Lid of the sealed electronics box in a pool robot; the pump stands on it. Datum: its centre, underside z 0, x along, y across, mm.

- Box rim: centreline 202 × 60, at z −2.7, sealed by a 3.5 round cord. Box flange: 228 × 86, top z −11.7, ten 3.5 screws from below at x/y ±30/±37.4, ±90/±37.4, ±108.4/0.
- Sockets fitted from inside on 1.5 thick rings. M16: ±58/−13.5, 58/13.5. M10: ±80/±17.5, ±72.5/0, ±89/0.
- Pump can, axis 0/5: O-ring 60 × 3 under a rim at z 5.9; flange underside z 13.5, 3.5 screws at ±34.8/26.7, ±34.8/−16.7. Motor's back at z 12.3 on a foam ring, bore 30; wires come down the middle.
- Circuit board hangs at z −30: 2.9 screws at ±44/±20.5.
- Outside pressure 0.5 bar; flame class V-0.
- 30,000 yearly.

Water pressure sets the plate. The plate stands clear of the rim, on two rows of bosses 75 mm apart, and the water loads the 60 mm within the cord. With no help from the cord, a 3.5 mm plate sees 6 × 0.05 × 60 × (75/4 − 60/8) / 3.5² = 16.5 MPa before the socket holes weaken it, so a pressure test must confirm it. Flame-retardant PC-ABS meets V-0 and is tough enough for the screws.

The cord lies in a channel between two skirts. Ten bosses reach down to the box's flange and stop there, so the cord is squeezed by 0.8 mm, 23 per cent, however hard the screws are turned.

Each socket's ring has a seat 1.2 mm deep on the inside, which squeezes it by 0.3 mm before the flange meets the plate.

On top, four bosses hold the pump's flange at z 13.5 and so set the O-ring's gap to 2.4 mm, 20 per cent of squeeze. Two low rings keep the O-ring in place. A collar for the wires ends 0.6 mm under the motor and catches it if the foam gives. Four posts carry the board.

The model, in CadQuery:

```python
"""Control cover."""

import math
import cadquery as cq

DRAFT, WALL = 0.6, 3.5
SIDES = (-1, 1)
UP = 1
DOWN = -1
PILOT = {2.2: 1.7, 2.9: 2.3, 3.5: 2.7, 4.2: 3.3}  # cored holes for ISO 7049 thread-forming screws


def polar(r, angle):
    return r * math.cos(math.radians(angle)), r * math.sin(math.radians(angle))


FLOOR_Z = (13, 17)
PUMP_Y = 248
CONTROL_Y = 243
BOX, BOX_FLOOR, BOX_RIM, BOX_FLANGE, FLANGE = (197, 55), (10, 13), 96, (83.5, 87), (228, 86)
BOX_SCREWS = [(x, s * 37.4) for x in (-90, -30, 30, 90) for s in SIDES] + [(s * 108.4, 0) for s in SIDES]
GASKET_GAP = 2.7
GASKET_GROOVE = 4.6
RING_SEAT = 1.2
COVER_Z = FLOOR_Z[1] + BOX_RIM + GASKET_GAP
COVER_TOP = COVER_Z + WALL
BIG_PLUG = (16, 12, 14.5, 36)
SMALL_PLUG = (10, 8, 10, 28)
MOTOR_PORTS, BATTERY_PORT = [(s * 58, -13.5) for s in SIDES], (58, 13.5)
SENSOR_PORTS = [(80, -17.5), (72.5, 0), (89, 0), (80, 17.5)]  # front sensor, probe, side sensor; touch board or charger
DRIVER_DROP = 30
DRIVER_SCREWS = [(a * 44, b * 20.5) for a in SIDES for b in SIDES]
PUMP_MOTOR_Z = (128, 193)
PUMP_RING = (60, 3)
PUMP_FLANGE_Z = COVER_TOP + 10
PUMP_SCREW_R = 41
MOTOR_PAD, MOTOR_STOP = (30, 54, 12), 0.6  # foam presses the motor into its can, and a collar stands this far under it


def lean(length, draft=DRAFT):
    return length * math.tan(math.radians(draft))


def rods(points, z, d, length, draft=0):
    """Round pins from level z, downward if the length is negative; with draft they narrow toward their ends."""
    return cq.Workplane("XY", origin=(0, 0, z)).pushPoints(points).circle(d / 2).extrude(length, taper=draft)


def oblong(w, h, r):
    return cq.Sketch().rect(w, h).vertices().fillet(r)


def prism(sketch, start, end, draft=0):
    """The sketch raised from one level to another; with draft it narrows toward the second."""
    return cq.Workplane("XY", origin=(0, 0, start)).placeSketch(sketch).extrude(end - start, taper=draft)


def turned(points):
    """The outline (radius, height) turned about the Z axis."""
    return cq.Workplane("XZ").polyline(points).close().revolve(360, (0, 0, 0), (0, 1, 0))


def pilot(z, way, size, depth):
    r = PILOT[size] / 2 + 0.05
    outline = [(0, -0.5), (r + 0.4, -0.5), (r + 0.4, 0), (r, 0.4), (r - lean(depth), depth), (0, depth)]
    return turned([(a, z + way * h) for a, h in outline])


def bosses(body, points, z, way, size, length, depth):
    """The body with screw bosses with cored holes; z is the level of the tips, way points from tip to root."""
    body = body.union(rods(points, z, 2.1 * size + 0.4, way * length, -DRAFT))
    core = pilot(z, way, size, depth)
    for x, y in points:
        body = body.cut(core.translate((x, y, 0)))
    return body


def box_plan(grow):
    return oblong(BOX[0] + 2 * grow, BOX[1] + 2 * grow, 4 + grow)


def rim_middle():
    return lean(BOX_RIM - BOX_FLOOR[1]) + WALL / 2


def box_cover(ports):
    """A cover with the gasket's channel, its screw bosses and sealed holes (points, thread), whose rings lie inside;
    z = 0 is its underside."""
    middle, half = rim_middle(), GASKET_GROOVE / 2
    cover = (
        prism(oblong(*FLANGE, 10), 0, WALL, 1)
        .union(prism(box_plan(middle + half + 1.8), 0, -5.5, DRAFT))
        .cut(prism(box_plan(middle + half + 0.06), -5.5, 0, DRAFT))
        .union(prism(box_plan(middle - half), 0, -4, DRAFT))
        .cut(prism(box_plan(middle - half - 1.6), -4, 0, DRAFT))
    )
    drop = BOX_RIM + GASKET_GAP - BOX_FLANGE[1]
    cover = bosses(cover, BOX_SCREWS, -drop, UP, 3.5, drop + 0.5, 11)
    for points, d in ports:
        cover = cover.cut(rods(points, WALL, d + 0.4, -WALL, DRAFT))
        cover = cover.cut(rods(points, 0, d + 4, RING_SEAT))
    return cover


def big_ports():
    return [*MOTOR_PORTS, BATTERY_PORT]


def small_ports():
    """The sensors' six, left side first; then the charger's and the touch board's."""
    return [(s * x, y) for ports in (SENSOR_PORTS[:3], SENSOR_PORTS[3:]) for s in SIDES for x, y in ports]


def port_holes():
    return [(big_ports(), BIG_PLUG[0]), (small_ports(), SMALL_PLUG[0])]


def pump_screws():
    return [polar(PUMP_SCREW_R, angle) for angle in (32, 148, 212, 328)]


dy, r = PUMP_Y - CONTROL_Y, PUMP_RING[0] / 2
cover = box_cover(port_holes())
# the channel for the pump can's O-ring, and the collar under the motor, through which its wires come
for a in (r - 1.8, r + 3.9):
    wall = turned([(a, WALL - 0.5), (a + 1.8, WALL - 0.5), (a + 1.7, WALL + 4.5), (a + 0.1, WALL + 4.5)])
    cover = cover.union(wall.translate((0, dy, 0)))
collar = PUMP_MOTOR_Z[0] - MOTOR_STOP - COVER_Z
cover = cover.union(rods([(0, dy)], WALL, MOTOR_PAD[0] - 2, collar - WALL, DRAFT))
cover = cover.cut(rods([(0, dy)], collar, MOTOR_PAD[0] - 6.6, -(collar + 1), DRAFT))
cover = bosses(cover, [(x, y + dy) for x, y in pump_screws()], PUMP_FLANGE_Z - COVER_Z, DOWN, 3.5, 10.5, 10.5)
cover = bosses(cover, DRIVER_SCREWS, -DRIVER_DROP, UP, 2.9, DRIVER_DROP + 0.5, 24)

result = cover
```
